Fingers and stones must be kept off the small belt pulley on the right motor of an electric skateboard. Datum: motor axis on the outer face of its mounting plate; x points away from the wheel's axis, which lies at x -73.3; z points outward.

The plate is 8 thick and ends in a radius of 31 round the motor's axis. It has M3 threads at x 11, y ±17.5. The pulley is 28 across and ends at z 28.5. It can move 2 further along x when the belt is tensioned. The tyre's side face runs at z 33.

Stay out of a radius of 51 round the wheel's axis. The belt leaves toward the wheel. Sun, rain, kicks and kerbs; removed whenever the belt is adjusted. 4,000 a year.

Sun and knocks point to ASA, injection moulded with 2.2 walls and 1° of draft.

The depth is tight: the pulley ends at 28.5 and the tyre starts at 33. The cover is 31.5 high, which leaves 0.8 inside and 1.5 outside. A broad chamfer takes the corner off the outer rim, where kerbs strike.

The skirt laps 5 over the plate's edge with about half a millimetre of play, which brings the posts over the threads. The screws then locate it, with 0.2 round them under their heads. Toward the wheel the shell is cut away round the wheel's axis, and its longer tip, on the -y side, is squared off. The belt's run beyond that stays open.

Two posts stand on the plate's threads. Their screw heads bear 8 deep, out of harm's way, and M3 × 30 screws reach 6.5 into the plate. The posts are slim because the pulley's flange passes them with less than 1 when the motor is fully back. Four slots vent the outer face.

The part in OpenSCAD (millimetres):

```openscad
// Right cover.

$fn = 96;

CENTRES = 73.3;
COVER_R = 33.8;
COVER_H = 31.5;
COVER_T = 2.2;
COVER_LAP = 5;
COVER_CHAMFER = 9;
COVER_TRIM = 51;
COVER_SINK = 8;
COVER_TURN = 9;
COVER_END = 38.5;
COVER_HOLES = [[11, -17.5], [11, 17.5]];

draft = 1;
eps = 0.01;
seat = COVER_H - COVER_SINK;

// How far a drafted wall leans in over the height h.
function lean(h) = h * tan(draft);

// A solid of revolution about z through the points [radius, z].
module turned(points) {
    rotate_extrude() polygon(points);
}

// The cover's outside, or with wall the room in it, from the motor's axis on the plate's face.
// The foot is lengthened by extra.
module cover_body(wall, extra = 0) {
    r = COVER_R - wall;
    top = COVER_H - wall;
    h = top + COVER_LAP;
    chamfer = COVER_CHAMFER - 0.6 * wall;

    rotate(COVER_TURN)
        hull()
            for (x = [-CENTRES, 0])
                translate([x, 0, 0])
                    turned([
                        [0, -COVER_LAP - extra],
                        [r + lean(extra), -COVER_LAP - extra],
                        [r - lean(h - chamfer), top - chamfer],
                        [r - lean(h) - chamfer, top],
                        [0, top]
                    ], $fn = 192);
}

module cover_inside() {
    difference() {
        cover_body(COVER_T, eps);
        for (p = COVER_HOLES)
            translate(p)
                turned([
                    [0, 0], [3.7, 0], [4, seat - 2.5], [4.7, seat - 2],
                    [4.8, COVER_H], [0, COVER_H]
                ]);
    }
}

// The room that the wheel takes; the wall's tip beside it is cut off square.
module cover_trim() {
    r = COVER_TRIM + 0.7;
    x = CENTRES - COVER_END;
    y = sqrt(r * r - x * x);
    h = COVER_H + COVER_LAP + eps;
    low = [x + lean(eps), COVER_TRIM + lean(eps)];
    high = [x - lean(h), COVER_TRIM - lean(h)];
    web = 2;

    translate([-CENTRES, 0, -COVER_LAP]) {
        translate([0, 0, -eps]) {
            cylinder(h = h + eps, r1 = r + lean(eps), r2 = r - lean(h), $fn = 384);
            linear_extrude(height = h + eps, scale = [high[0] / low[0], high[1] / low[1]])
                square(2 * low, center = true);
        }

        // The draft rounds the inner corners between the circle and the square sides.
        for (side = [-1, 1])
            difference() {
                translate([0, 0, -eps])
                    linear_extrude(height = h)
                        polygon([
                            [x, side * y],
                            [x - web, side * y],
                            [x, side * y] * (1 - web / r)
                        ]);
                translate([x, side * y, 0])
                    cylinder(h = h, r1 = 0, r2 = lean(h));
            }
    }
}

module screw() {
    turned([
        [0, -eps], [1.95, -eps], [1.7, seat], [3, seat],
        [3.15, COVER_H], [3.15, COVER_H + eps], [0, COVER_H + eps]
    ]);
}

module vents() {
    for (y = [-6.6, -2.2, 2.2, 6.6])
        translate([-1, y, COVER_H - COVER_T - eps])
            rotate(30)
                linear_extrude(height = COVER_T + 2 * eps)
                    hull()
                        for (x = [-1, 1])
                            translate([x * (8 - 1.6) / 2, 0]) circle(d = 1.6);
}

difference() {
    cover_body(0);
    cover_inside();
    cover_trim();
    for (p = COVER_HOLES)
        translate(p) screw();
    vents();
}
```
